A toy robot's motor turns a short upright shaft, and the pinion on its lower end drives a horizontal axle through an acetal bevel gear with 20 teeth, module 1.25 and 25° pressure angle. The pinion turns 5 times for 3 turns of the gear. Heights count from the crossing of the two axes: the upright shaft ends at 10 mm, the underside of a bracket is at 15.1, and a chassis frame lies below 4.9. The shaft is 4.95 mm across flats, with corners rounded to 5.9 and ribs to 5.1; the bracket's bore round it is 6.1 mm. Expect 0.15 N m at peak and 167 rpm, dry. Children push the pinion on by hand. Make 40,000 a year.

Twelve teeth follow from the ratio and the 20-tooth mate. The gear is acetal, so the pinion is unfilled nylon: unlike plastics wear each other less when dry, and glass would scour the mate.

The pinion stands from 10 to 14.9 mm. Its front is cut flat where the shaft ends, and 0.2 mm stays free under the bracket. A boss 9 mm wide and 0.9 high tops it, so if the pinion rides up, this smooth ring meets the bracket and not the back of the teeth.

At the narrow end about 1.7 mm of wall is left between the tooth roots and the corners of the square bore. Peak force at mid-tooth is 0.15 / 0.0067 = 22 N, modest for a 3 mm face. All the teeth lie in one half of the mould and the boss in the other, so no slides are needed.

The part in FreeCAD (millimetres):

```python
"""Bevel pinion."""

from math import acos, atan2, cos, degrees, pi, radians, sin, tan

import FreeCAD as App
import Part
from FreeCAD import Vector

GRID = 10
AXLE_FLATS, AXLE_D, AXLE_TIGHT = 5, 5.9, 0.01
LEAD_IN = 0.4
BUSH_D = 9
KIT_MODULE, PRESSURE_ANGLE = 1.25, 25
BEVEL_GEAR_TEETH, BEVEL_PINION_TEETH, BEVEL_BACKLASH = 20, 12, 0.25

Z_AXIS = Vector(0, 0, 1)


def polar(r, angle, z):
    return Vector(r * cos(radians(angle)), r * sin(radians(angle)), z)


def post(d, root, tip, draft=1):
    """A round post that narrows by its draft from z = root to z = tip."""
    height = tip - root
    return Part.makeCone(d / 2, d / 2 - height * tan(radians(draft)), height, Vector(0, 0, root))


def square_hole(start, end):
    """The square hole with round corners that locks an axle."""
    square = Part.makeBox(AXLE_FLATS, AXLE_FLATS, end - start, Vector(-AXLE_FLATS / 2, -AXLE_FLATS / 2, start))
    return square.common(Part.makeCylinder((AXLE_D - AXLE_TIGHT) / 2, end - start, Vector(0, 0, start)))


def axle_hole(start, end):
    """A square hole along z with a lead-in at each mouth."""
    r = AXLE_FLATS / 2 - 0.2
    depth = 1.5 * LEAD_IN
    mouths = [
        Part.makeCone(r + depth, r, depth, Vector(0, 0, start)),
        Part.makeCone(r, r + depth, depth, Vector(0, 0, end - depth)),
    ]
    # the seams of the cones lie in the corners of the square, clear of the lead-in faces
    mouths = [mouth.rotated(Vector(), Z_AXIS, 45) for mouth in mouths]
    return square_hole(start, end).multiFuse(mouths).removeSplitter()


def half_tooth(r, teeth, module, backlash):
    """Half the angle of an involute tooth at the radius r, in degrees."""
    pressure = radians(PRESSURE_ANGLE)
    pitch_r = module * teeth / 2
    roll = acos(min(pitch_r * cos(pressure) / r, 1))
    return degrees((pi * module - backlash) / 4 / pitch_r + tan(pressure) - pressure - tan(roll) + roll)


def toothed_outline(teeth, flank, z):
    """Teeth round z, the first on +x. flank: (radius, half angle) at the root, and at three points of the involute."""
    edges = []
    for k in range(teeth):
        middle, step = 360 * k / teeth, 360 / teeth
        rise, fall = ([polar(r, middle + s * half, z) for r, half in flank] for s in (-1, 1))
        next_root = polar(flank[0][0], middle + step - flank[0][1], z)
        edges += [
            Part.LineSegment(rise[0], rise[1]).toShape(),
            Part.Arc(rise[1], rise[2], rise[3]).toShape(),
            Part.LineSegment(rise[3], fall[3]).toShape(),
            Part.Arc(fall[3], fall[2], fall[1]).toShape(),
            Part.LineSegment(fall[1], fall[0]).toShape(),
            Part.LineSegment(fall[0], next_root).toShape(),
        ]
    return Part.Wire(edges)


def involute_flank(teeth, module, backlash, root_r, tip_r):
    start = max(module * teeth / 2 * cos(radians(PRESSURE_ANGLE)), root_r + 0.25 * module)
    points = [(r, half_tooth(r, teeth, module, backlash)) for r in (start, (start + tip_r) / 2, tip_r)]
    return [(root_r, max(points[0][1], half_tooth(root_r, teeth, module, backlash))), *points]


def bevel_teeth(teeth, mate, front, back):
    """A straight bevel wheel with its apex on the origin, from z = front to its flat back at z = back."""
    cone = atan2(teeth, mate)
    pitch_r, pitch_z = KIT_MODULE * teeth / 2, KIT_MODULE * mate / 2
    back_r = pitch_r / cos(cone)
    on_back_cone = lambda up: (pitch_r + up * cos(cone), pitch_z - up * sin(cone))
    flank = involute_flank(teeth / cos(cone), KIT_MODULE, BEVEL_BACKLASH, back_r - 1.2 * KIT_MODULE, back_r + 0.95 * KIT_MODULE)
    slopes = [(on_back_cone(r - back_r), half / cos(cone)) for r, half in flank]
    tip_r = slopes[-1][0][0]
    outlines = [
        toothed_outline(teeth, [(z * r / height, half) for (r, height), half in slopes], z)
        for z in (front, back)
    ]
    wheel = Part.makeLoft(outlines, True, True)
    # the seam of the blank lies in a gap between two teeth
    blank = Part.makeCylinder(tip_r, back - front + 2, Vector(0, 0, front - 1)).rotated(Vector(), Z_AXIS, 180 / teeth)
    return wheel.common(blank)


BEVEL_PINION_BACK = 14
BEVEL_BOSS = 0.9

pinion = bevel_teeth(BEVEL_PINION_TEETH, BEVEL_GEAR_TEETH, GRID, BEVEL_PINION_BACK)
pinion = pinion.fuse(post(BUSH_D, BEVEL_PINION_BACK, BEVEL_PINION_BACK + BEVEL_BOSS)).removeSplitter()
pinion = pinion.cut(axle_hole(GRID, BEVEL_PINION_BACK + BEVEL_BOSS))

result = pinion
Part.show(result)
```
